Three-jaw air gripper's body, 600 yearly. Heights from mounting face; angles from +x; mm.
1. Cover joins at 39, Ø164: M6 at R73 (15, 67, 113, 165, 195, 238, 302, 345°), Ø6 pins at R74.5 (0, 180°).
2. Ø129.6 piston rises to 66.6; its Ø50 recess stops at 53.1. Stem Ø32, its O-ring 32x3 at 67, bush Ø37x10.
3. Six Ø28.8 spring flanges seat at 82, R46, 19° either side of 30, 150, 270°.
4. Wedge arms, 21 wide, R42, sweep 71.5–107.6 at 90, 210, 330°.
5. Jaws there: 27 wide, underside 77.3; ribs 5.5 out, 3.1 thick halfway, 14° flanks, at 85.5, 92.5, 99.5; 180 N m rated, 207 peak.
6. Ø75 plate at 108, M3 at R25.5; M8 bolts, R74.5; Ø14 pushers, R50.5 (all 30, 150, 270°).
7. G1/8 at 52 (254, 286°), 6.5 bar; cover ducts R72; plugged M5 purge into the wedge's room at 71.5 (90°).
8. Switches: 4 mm at R71.6, 47°; 8 mm at R75 (210, 330°), brackets 26x12, M3 17 apart. The latter read cams 9.6 wide, which hang from the jaws to 75.8 on Ø5 spindles at 83.5.

One piece holds both the bore for the piston's seal and the jaw guides, so no joint lies between them. It is turned and milled from 7075-T6 bar, then hard anodised, which gives seal and jaws a hard face at low mass.

The bore is 130 with a ceiling at 67. A Ø48 boss hangs from it into the piston's recess. It carries the bush and is the open stop at 53.1, so the piston's top stays 0.4 short of the ceiling.

The jaw slots are 27.5 wide with three grooves a side, which spread the peak's 207 N m. Rounded pockets in their floors let the wedge's arms down. The spring pockets stand between the slots, where there is depth up to 82. They leave about 1.9 of wall to the slot and 1.8 to its lowest groove, the thinnest walls under pressure.

Three sides are cut back to a ledge at 83 for the M8 heads, with scallops above for the tool. The bore has a tapered lead-in at the seam for the piston's seal.

CAD program (CadQuery, mm):

```python
"""Housing."""

from math import cos, radians, sin, tan
import cadquery as cq

JAW_ANGLES = (90, 210, 330)
SIDE_ANGLES = (30, 150, 270)
HEAD_D, BASE_D = 192, 164
SEAM_Z, HEAD_Z, LEDGE_Z, TOP_Z = 39, 66, 83, 110
LEDGE_R, WALL_R, WALL_CHAMFER = 83.5, 73, 3.5
RIM_CHAMFER, EDGE, EDGE_BREAK = 1, 0.5, 0.3
BOLT_R, MOUNT_D, SCALLOP_D = 74.5, 9, 15  # robot face: three M8 bolts on a 149 circle
PUSHER_R, PUSHER_D, PUSHER_DEPTH = 50.5, 14, 22  # seats for the optional sprung pusher
PUSHER_SEAT_D, PUSHER_SEAT_DEPTH = 21, 3
PLATE_Z = 108
PLATE_RECESS_D, PLATE_SCREW_R = 76, 25.5
DUST_SPREAD, DUST_Z = 15, 95  # a thread each side of a jaw slot, for the optional dust covers
DUST_ANGLES = [jaw + way * DUST_SPREAD for jaw in JAW_ANGLES for way in (-1, 1)]
M3 = (3, 0.5, 2.5)
M5 = (5, 0.8, 4.2)
M6 = (6, 1, 5)
G1_8 = (9.728, 0.907, 8.8)  # ISO 228 G1/8
REAM_STOCK, REAM_ROOM = 0.2, 1
PLATE_TAP, DUST_TAP = (M3, 6.5, 8), (M3, 5, 7)
STROKE = 16
RAMP = 40  # from the axis
TRAVEL = STROKE / tan(radians(RAMP))
WEDGE_REACH = 42
STEM_D = 32
STEM_HOLE_D = 32.3
BUSH_D = 37
BUSH_L = 10
BUSH_SUNK = 0.2
WELL_D, WELL_Z, WELL_W, WELL_REACH, WELL_CORNER = 45, 71, 23, 49, 6.5  # the wedge's room
JAW_W = 27
JAW_TOP = 111
SLOT_W, SLOT_Z = 27.5, 77
TRACK_W, TRACK_Z = 10.5, 75.5  # the switch cam's track in the slot's floor
RIB_Z, RIB_PITCH, RIB_COUNT, RIB_T, RIB_OUT, FLANK = 85.5, 7, 3, 3.1, 5.5, 14
RIB_HEIGHTS = [RIB_Z + k * RIB_PITCH for k in range(RIB_COUNT)]
BORE_D, CEILING_Z, BOSS_D = 130, 67, 48
HUB_Z = 34
BOSS_Z = HUB_Z + TRAVEL
BUSH_TOP = BOSS_Z + BUSH_SUNK + BUSH_L
GLAND_W = 3.9
GLAND_DEPTH = 2.6
STEM_SEAL_Z = 67
LEAD_IN = (0.6, 1.5)  # across and along, where a seal passes
SPRING_R, SPRING_SPREAD, SPRING_POCKET_D = 46, 19, 29
SPRING_ANGLES = [side + way * SPRING_SPREAD for side in SIDE_ANGLES for way in (-1, 1)]
SPRING_Z = 9.5
SPRING_FITTED = 71.5
SPRING_TOP = SPRING_Z + SPRING_FITTED
SEAT_T = 1
POCKET_TOP = SPRING_TOP + SEAT_T
COVER_SCREW_R = 73
COVER_SCREW_ANGLES = (15, 67, 113, 165, 195, 238, 302, 345)
COVER_TAP = (M6, 15, 18)
DOWEL_ANGLES, DOWEL_D = (0, 180), 6  # two 6 H7 holes through the cover take the robot's dowels below and the housing's pins above
PIN_SUNK = 10
OPEN_ANGLE, CLOSE_ANGLE = PORT_ANGLES = (254, 286)
PORT_Z, PORT_R, PORT_FACE, PORT_TAP = 52, 81.6, 16, (G1_8, 7.5, 10.5)
DUCT_R, DUCT_D = 72, 4.2
FEED_D, FEED_R, FEED_Z, FEED_H = 25, 60.5, 66, 4  # channel into the spring room
PLUG_TAP = (M5, 8.5)
PURGE_ANGLE, PURGE_Z = JAW_ANGLES[0], 71.5
PURGE_DEPTH = HEAD_D / 2 - WELL_REACH + 1
NOTCH_ANGLE, NOTCH_W, NOTCH_R, NOTCH_CORNER, NOTCH_TOP = 47, 14, 73, 3.2, 86.5
C_SLOT_D, C_SLOT_R, C_SLOT_PITCH = 4.2, 71.6, 7  # C-slots for 4 mm magnetic switches
WINDOW_R, WINDOW_Z = 69.3, 61  # a 22 mm switch is laid in here and slid down its C-slot
SENSOR_ANGLES, SENSOR_R, SENSOR_HOLE_D = JAW_ANGLES[1:], 75, 8.5  # for M8 inductive switches
SENSOR_STOP_Z, SENSOR_EYE_D = 74.9, 7  # the barrel's rim stops on a shoulder, 0.9 under the cam and 6 under its spindle
BRACKET_W, BRACKET_H, BRACKET_T, BRACKET_CORNER, BRACKET_ROOM = 26, 12, 5, 3.5, 0.2
BRACKET_R, BRACKET_Z, BRACKET_PITCH, BRACKET_TAP = 77, 52, 17, (M3, 6, 7.5)


def polar(r, angle):
    a = radians(angle)
    return r * cos(a), r * sin(a)


def ring(r, angles, z=0):
    """Places on a circle, their x pointing outward."""
    return [cq.Location((0, 0, 0), (0, 0, 1), a) * cq.Location((r, 0, z)) for a in angles]


def under(r, angles, z=0):
    """The same on a face that looks down."""
    return [place * cq.Location((0, 0, 0), (1, 0, 0), 180) for place in ring(r, angles, z)]


def radial(r, angles, z):
    """The same on a face that looks outward."""
    return [place * cq.Location((0, 0, 0), (0, 1, 0), 90) for place in ring(r, angles, z)]


def pairs(places, pitch):
    """Two places for each, side by side along its y."""
    return [place * cq.Location((0, way * pitch / 2, 0)) for place in places for way in (-1, 1)]


def at(places, *tools):
    """Copies of the tools at all the places."""
    return cq.Workplane().newObject([shape.moved(place) for tool in tools for shape in tool.vals() for place in places])


def blind(d, depth):
    return cq.Workplane().circle(d / 2).extrude(-depth)


def sink(d, edge):
    return cq.Workplane(obj=cq.Solid.makeCone(d / 2 + edge, d / 2, edge, dir=cq.Vector(0, 0, -1)))


def tapped(thread, depth, drilled):
    return blind(thread[0], depth).union(blind(thread[2], drilled))


def reamed(d, depth):
    return blind(d, depth).union(blind(d - REAM_STOCK, depth + REAM_ROOM))


def rounded(length, width, corner, height):
    """A block with rounded corners, standing on its place."""
    return cq.Workplane().rect(length, width).extrude(height).edges("|Z").fillet(corner)


def rib_half(y):
    """Half the height of a guide groove, y from the jaw's middle."""
    return RIB_T / 2 - (y - (JAW_W + RIB_OUT) / 2) * tan(radians(FLANK))


def guide_outline(width, bottom, top):
    """Section of a jaw's slot: three trapezoid ribs a side."""
    body, tip = width / 2, width / 2 + RIB_OUT
    ribs = [(y, z + way * rib_half(y)) for z in RIB_HEIGHTS for y, way in ((body, -1), (tip, -1), (tip, 1), (body, 1))]
    side = [(body, bottom), *ribs, (body, top)]
    return side + [(-y, z) for y, z in reversed(side)]


head, base, bore, stem, bush = HEAD_D / 2, BASE_D / 2, BORE_D / 2, STEM_HOLE_D / 2, BUSH_D / 2
gland = STEM_D / 2 + GLAND_DEPTH
housing = (
    cq.Workplane("XZ")
    .polyline([
        (bore + LEAD_IN[0], SEAM_Z), (base - EDGE, SEAM_Z), (base, SEAM_Z + EDGE), (base, HEAD_Z),
        (head - RIM_CHAMFER, HEAD_Z), (head, HEAD_Z + RIM_CHAMFER), (head, TOP_Z - RIM_CHAMFER), (head - RIM_CHAMFER, TOP_Z),
        (PLATE_RECESS_D / 2, TOP_Z), (PLATE_RECESS_D / 2, PLATE_Z), (WELL_D / 2, PLATE_Z), (WELL_D / 2, WELL_Z),
        (stem + EDGE, WELL_Z), (stem, WELL_Z - EDGE),
        (stem, STEM_SEAL_Z + GLAND_W / 2), (gland, STEM_SEAL_Z + GLAND_W / 2),
        (gland, STEM_SEAL_Z - GLAND_W / 2), (stem, STEM_SEAL_Z - GLAND_W / 2),
        (stem, BUSH_TOP), (bush, BUSH_TOP), (bush, BOSS_Z + EDGE), (bush + EDGE, BOSS_Z),
        (BOSS_D / 2, BOSS_Z), (BOSS_D / 2, CEILING_Z), (bore, CEILING_Z), (bore, SEAM_Z + LEAD_IN[1]),
    ])
    .close()
    .revolve(360, (0, 0, 0), (0, 1, 0))
)

# three sides: flat, ledge, wall and chamfer
side = (
    cq.Workplane("XZ")
    .polyline([
        (LEDGE_R, HEAD_Z), (head, HEAD_Z), (head, TOP_Z), (WALL_R - WALL_CHAMFER, TOP_Z),
        (WALL_R, TOP_Z - WALL_CHAMFER), (WALL_R, LEDGE_Z), (LEDGE_R, LEDGE_Z),
    ])
    .close()
    .extrude(head, both=True)
)
housing = (
    housing.cut(at(ring(0, SIDE_ANGLES), side))
    .cut(at(ring(BOLT_R, SIDE_ANGLES, TOP_Z), blind(SCALLOP_D, TOP_Z - LEDGE_Z)))
    .cut(at(ring(BOLT_R, SIDE_ANGLES, TOP_Z), blind(MOUNT_D, TOP_Z)))
    .cut(at(ring(BOLT_R, SIDE_ANGLES, LEDGE_Z), sink(MOUNT_D, EDGE_BREAK)))
)

# ribbed guides, and in their floors pockets for the wedge's arms and tracks for the cams
guide = cq.Workplane("YZ").polyline(guide_outline(SLOT_W, SLOT_Z, JAW_TOP)).close().extrude(HEAD_D)
pocket = rounded(WELL_REACH, WELL_W, WELL_CORNER, SLOT_Z - WELL_Z)
track = cq.Workplane().box(head, TRACK_W, SLOT_Z - TRACK_Z, centered=(False, True, False))
housing = (
    housing.cut(at(ring(0, JAW_ANGLES), guide))
    .cut(at(ring(WELL_REACH / 2, JAW_ANGLES, WELL_Z), pocket))
    .cut(at(ring(WEDGE_REACH, JAW_ANGLES, TRACK_Z), track))
    .cut(at(radial(head, DUST_ANGLES, DUST_Z), tapped(*DUST_TAP)))
)

# top face
pusher_places = ring(PUSHER_R, SIDE_ANGLES, TOP_Z)
housing = (
    housing.cut(at(pusher_places, blind(PUSHER_D, PUSHER_DEPTH)))
    .cut(at(pusher_places, blind(PUSHER_SEAT_D, PUSHER_SEAT_DEPTH)))
    .cut(at(pusher_places, sink(PUSHER_SEAT_D, EDGE)))
    .cut(at(ring(PLATE_SCREW_R, SIDE_ANGLES, PLATE_Z), tapped(*PLATE_TAP)))
)

# underside
spring_places = under(SPRING_R, SPRING_ANGLES, CEILING_Z)
dowel_places = under(BOLT_R, DOWEL_ANGLES, SEAM_Z)
housing = (
    housing.cut(at(spring_places, blind(SPRING_POCKET_D, POCKET_TOP - CEILING_Z)))
    .cut(at(spring_places, sink(SPRING_POCKET_D, EDGE)))
    .cut(at(under(COVER_SCREW_R, COVER_SCREW_ANGLES, SEAM_Z), tapped(*COVER_TAP)))
    .cut(at(dowel_places, reamed(DOWEL_D, PIN_SUNK)))
    .cut(at(dowel_places, sink(DOWEL_D, EDGE)))
)

# air ports and passages
port_places = radial(PORT_R, PORT_ANGLES, PORT_Z)
port_flat = cq.Workplane().box(PORT_FACE, 2 * PORT_FACE, 1, centered=(True, True, False))  # flat for the fitting's seal
housing = housing.cut(at(port_places, port_flat)).cut(at(port_places, tapped(*PORT_TAP)))
for angle, top in ((OPEN_ANGLE, PORT_Z), (CLOSE_ANGLE, FEED_Z + FEED_H)):
    housing = housing.cut(at(under(DUCT_R, [angle], SEAM_Z), blind(DUCT_D, top - SEAM_Z)))
feed_start = cq.Vector(*polar(SPRING_R, SPRING_ANGLES[-1]), FEED_Z)
feed_end = cq.Vector(*polar(FEED_R, CLOSE_ANGLE), FEED_Z)
feed_way = feed_end - feed_start
feed = (
    cq.Workplane(cq.Plane(origin=(feed_start + feed_end) * 0.5, xDir=feed_way, normal=cq.Vector(0, 0, 1)))
    .slot2D(feed_way.Length + FEED_D, FEED_D)
    .extrude(FEED_H)
)
housing = housing.cut(feed).cut(at(radial(head, [PURGE_ANGLE], PURGE_Z), tapped(*PLUG_TAP, PURGE_DEPTH)))

# places for switches
notch = rounded(2 * NOTCH_TOP, NOTCH_W, NOTCH_CORNER, head - NOTCH_R)
window = rounded(NOTCH_TOP - WINDOW_Z, NOTCH_W, NOTCH_CORNER, NOTCH_R - WINDOW_R)
housing = (
    housing.cut(at(radial(NOTCH_R, [NOTCH_ANGLE], 0), notch))
    .cut(at(pairs(under(C_SLOT_R, [NOTCH_ANGLE], SEAM_Z), C_SLOT_PITCH), blind(C_SLOT_D, HEAD_Z - SEAM_Z)))
    .cut(at(radial(WINDOW_R, [NOTCH_ANGLE], (WINDOW_Z + NOTCH_TOP) / 2), window))
)

# round-ended slots from a circle out through the rim
length = base - SENSOR_R
sensor_slot = cq.Workplane().slot2D(length + SENSOR_HOLE_D, SENSOR_HOLE_D).extrude(HEAD_Z - SEAM_Z)
sensor_places = under(SENSOR_R, SENSOR_ANGLES, HEAD_Z)
bracket_places = radial(BRACKET_R, SENSOR_ANGLES, BRACKET_Z)
bracket = rounded(BRACKET_H + 2 * BRACKET_ROOM, BRACKET_W + 2 * BRACKET_ROOM, BRACKET_CORNER + BRACKET_ROOM, 2 * BRACKET_T)
housing = (
    housing.cut(at(ring(SENSOR_R + length / 2, SENSOR_ANGLES, SEAM_Z), sensor_slot))
    .cut(at(sensor_places, blind(SENSOR_HOLE_D, SENSOR_STOP_Z - HEAD_Z)))
    .cut(at(sensor_places, blind(SENSOR_EYE_D, SLOT_Z - HEAD_Z)))
    .cut(at(bracket_places, bracket))
    .cut(at(pairs(bracket_places, BRACKET_PITCH), tapped(*BRACKET_TAP)))
)

result = housing
```
